- Keeps fingers and cables out of a small toothed belt drive under a horizontal plate.
- Datum: the middle of the plate's underside, x along the belt. The plate is 77 mm deep.
- A 12 mm screw shaft comes up from below at (0, 2.5). Its pulley is 32 mm across and reaches 29 mm down.
- The motor's pulley is at (87, 2.5), 26 mm across, and shifts 2 mm either way to tension the belt.
- Two M4 screws with nuts hold the motor and shift with it. Their ends stand 6 mm below the plate, at (70.7, 18.8) and (103.2, -13.8).
- Threaded posts, M4 and 30 mm long, hang at (±35, ±28.5).
- Upright bars stand at each end, with inner faces at x = ±108.
- The shaft must stay in place when the drive is opened.
- 20 a year, two to a drive.

The shaft passes through the bottom, so a one-piece cover could only come off over its end. Each cover therefore takes half the depth, 38 mm, and they meet at the shaft with a 1 mm gap.

I cut each from 2 mm steel sheet and bend up three sides. It is 214 mm long, 1 mm short of the bars at each end. The bottom lies against the ends of the posts, 30 mm down, which leaves 1 mm under the lower pulley. The long wall rises to 0.5 mm below the plate. The end walls stop 7 mm below it, because the nut of one motor screw overhangs an end wall; that leaves 1 mm under the screw's end.

At the open edge is a notch 18 mm wide and 12 mm deep. The shaft sits 2.5 mm off the joint, and because the notch is deep enough for the nearer side, still with 4 mm to spare, one part serves front and rear.

Two 4.5 mm holes take M4 screws from below. Powder coating protects the steel.

The model, in FreeCAD:

```python
"""Belt cover."""

import math
import FreeCAD as App
import Part
from FreeCAD import Vector

SHEET, BEND_R = 2, 2
BELT_COVER = (214, 38)
BELT_COVER_POST = 30
BELT_COVER_HOLES = (35, -9)
CLEARANCE = {3: 3.4, 4: 4.5, 5: 5.5, 6: 6.6, 8: 9, 10: 11}

X, Y, Z = Vector(1, 0, 0), Vector(0, 1, 0), Vector(0, 0, 1)


def block(xs, ys, zs):
    return Part.makeBox(xs[1] - xs[0], ys[1] - ys[0], zs[1] - zs[0], Vector(xs[0], ys[0], zs[0]))


def drill(d, place, depth):
    return Part.makeCylinder(d / 2, depth, place - Z * depth)


def window(size, radius, place, depth):
    corner = place - Vector(size[0] / 2, size[1] / 2, depth)
    box = Part.makeBox(size[0], size[1], depth, corner)
    upright = [e for e in box.Edges if e.BoundBox.ZLength > depth / 2]
    return box.makeFillet(radius, upright)


def folded(size, legs, t=SHEET, r=BEND_R):
    """A sheet on z = 0 with legs bent up; legs gives their outside heights at -x, +x, -y and +y, 0 for none."""
    bend, half = r + t, (size[0] / 2, size[1] / 2)
    flat = [(-half[k] + bend * bool(legs[2 * k]), half[k] - bend * bool(legs[2 * k + 1])) for k in (0, 1)]
    sheet = block(flat[0], flat[1], (0, t))
    bent = []
    for k, side, leg in ((0, -1, legs[0]), (0, 1, legs[1]), (1, -1, legs[2]), (1, 1, legs[3])):
        if not leg:
            continue
        low, high = flat[1 - k]
        low, high = low + 0.5 * bool(legs[2 - 2 * k]), high - 0.5 * bool(legs[3 - 2 * k])  # corner relief
        out, along = (X, Y)[k] * side, (Y, X)[k]
        centre = out * (half[k] - bend) + along * low + Z * bend
        diagonal = (out - Z) * math.sqrt(0.5)
        top = Z * (leg - bend)
        outer = [centre - Z * bend, centre + diagonal * bend, centre + out * bend]
        inner = [centre + out * r, centre + diagonal * r, centre - Z * r]
        section = Part.Wire([
            Part.Arc(*outer).toShape(),
            Part.LineSegment(outer[2], outer[2] + top).toShape(),
            Part.LineSegment(outer[2] + top, inner[0] + top).toShape(),
            Part.LineSegment(inner[0] + top, inner[0]).toShape(),
            Part.Arc(*inner).toShape(),
            Part.LineSegment(inner[2], outer[0]).toShape(),
        ])
        bent.append(Part.Face(section).extrude(along * (high - low)))
    return sheet.multiFuse(bent).removeSplitter()


def make_belt_cover():
    """One of two halves, which meet round the screw.

    Drawn as the half at -y: the origin is the middle of the bottom's lower face, at (0, -19.5, -32) from the datum on the plate.
    The other half is the same part, turned 180 degrees about z.
    """
    high = BELT_COVER_POST + SHEET
    cover = folded(BELT_COVER, (high - 7, high - 7, high - 0.5, 0))
    cover = cover.cut(window((18, 24), 4, Vector(0, BELT_COVER[1] / 2, SHEET), SHEET))
    x, y = BELT_COVER_HOLES
    for place in (Vector(-x, y, SHEET), Vector(x, y, SHEET)):
        cover = cover.cut(drill(CLEARANCE[4], place, SHEET))
    return cover.removeSplitter()


result = make_belt_cover()
Part.show(result)
```
